- Carries five filter cubes in an automated microscope and turns one of them into the light. Users lift cubes off by hand to swap them.
- Datum: the motor's face (z = 0) and its axis. The shaft is 5 mm with a flat and ends at z = 24. The motor gives 0.13 N m.
- The deck over the motor ends at z = 12.
- The image beam, 25 mm wide, runs parallel to the axis, 46 mm from it. The lamp's beam comes in sideways at z = 36 and must meet the middle of a cube.
- Cubes: 34 x 34 mm, 32 high, 52 g. In the foot, 13 mm each way from the middle, are a hole and a slot for 3 mm pins on one diagonal and 6 mm steel discs on the other. The lamp's light enters by a window in one side only, which must face away from the axis; the slot is on the side toward the axis.
- The lamp's lens stands 69 mm from the axis.
- Speed 360°/s. Stray light spoils the image.
- 120 a year.

The cube's middle is 16 mm over its foot, so the seats lie at z = 36 - 16 = 20. A 5 mm disc then runs 3 mm clear of the deck.

A cube's outer corner reaches √(63² + 17²) = 65.3 mm. A disc of 67 mm radius supports it whole and still passes the lamp's lens.

Each seat has a 26 mm hole for the beam, two holes for pressed pins, and two pockets, 6.2 mm wide and 3.3 deep, for magnets that hold the steel discs. A cube is located by its pins and lifts off without a tool.

The outer pin is 3 mm, and the pin nearer the hub 4 mm, in a hole of 3.98 mm. On two 3 mm pins a cube also fits turned by 180°, with its window toward the hub, and then gets no light; the 4 mm pin can't enter the cube's round hole. The cube's designer is asked to make the slot in its foot 4 mm wide. Until that is done no cube goes on this wheel, as the slot takes only a 3 mm pin.

The magnets are 3 mm high. In pockets of 3 mm a glue line of 0.1 mm lifts them over the seat, and the cube rocks on them. In 3.3 mm they lie 0.2 mm under the seat, over a floor of 1.7 mm. The steel discs mustn't stand out of the cube's foot either, so its designer is also asked for pockets 0.3 mm deeper than the discs.

With five cubes the inertia is about 0.00095 kg m². The motor gives 137 rad/s², and full speed in 0.05 s.

The 18 mm hub stands on top of the disc, so that its M3 set screw, at z = 22, is reached over the disc and meets the shaft's flat.

It is milled from 6061-T6 plate, which keeps seats and bore true to each other, and anodised black against stray light.

CAD program (CadQuery, mm):

```python
"""Splitter wheel."""

import cadquery as cq

BOND = 0.1  # glue line
FIT = 0.02  # a reamed hole is this much under a pressed pin, or over a sliding one


def point(place, p):
    return (place * cq.Location(p)).toTuple()[0]


def bore(points, d, depth):
    """Cutter for holes that go down from points."""
    return cq.Workplane("XY").pushPoints(points).circle(d / 2).extrude(-depth)


SHAFT_D = 5
MAGNET = (6, 3)
MAGNET_SINK = 0.2  # the magnets lie this far under the seat, so that no cube rocks on them
SPLITTER_R = 46
SPLITTERS = 5
SPLITTER_Z = (15, 20)  # the disc, over the motor's face
CUBE_PIN, CUBE_PINS, CUBE_MAGNETS = (3, 8), [(-13, -13, 0), (13, 13, 0)], [(-13, 13, 0), (13, -13, 0)]  # a pin's diameter and length; where pins and magnets stand, from a seat's middle
KEY_PIN_D = 4  # the second pin, nearer the hub, is too thick for a cube's round hole: no cube fits turned by 180 degrees
CUBES_AT = [
    cq.Location((0, 0, 0), (0, 0, 1), 360 / SPLITTERS * k) * cq.Location((-SPLITTER_R, 0, SPLITTER_Z[1]))
    for k in range(SPLITTERS)
]
WHEEL_HUB, SET_SCREW_Z = 18, 22


def wheel_blank(r, z, top):
    base = cq.Workplane("XY", origin=(0, 0, z[0]))
    disc = base.circle(r).extrude(z[1] - z[0])
    return disc.union(base.circle(WHEEL_HUB / 2).extrude(top - z[0]))


wheel = wheel_blank(SPLITTER_R + 21, SPLITTER_Z, 27)

# The bore for a motor's shaft, and the thread of the set screw that bears on its flat.
wheel = wheel.cut(bore([(0, 0, 27)], SHAFT_D + FIT, 27))
wheel = wheel.cut(cq.Workplane("YZ", origin=(0, 0, SET_SCREW_Z)).circle(3 / 2).extrude(WHEEL_HUB / 2))

wheel = wheel.cut(bore([point(seat, (0, 0, 0)) for seat in CUBES_AT], 26, SPLITTER_Z[1]))
for p, d in zip(CUBE_PINS, (CUBE_PIN[0], KEY_PIN_D)):
    wheel = wheel.cut(bore([point(seat, p) for seat in CUBES_AT], d - FIT, SPLITTER_Z[1]))
wheel = wheel.cut(
    bore(
        [point(seat, p) for seat in CUBES_AT for p in CUBE_MAGNETS],
        MAGNET[0] + 2 * BOND,
        MAGNET[1] + BOND + MAGNET_SINK,
    )
)

result = wheel
```
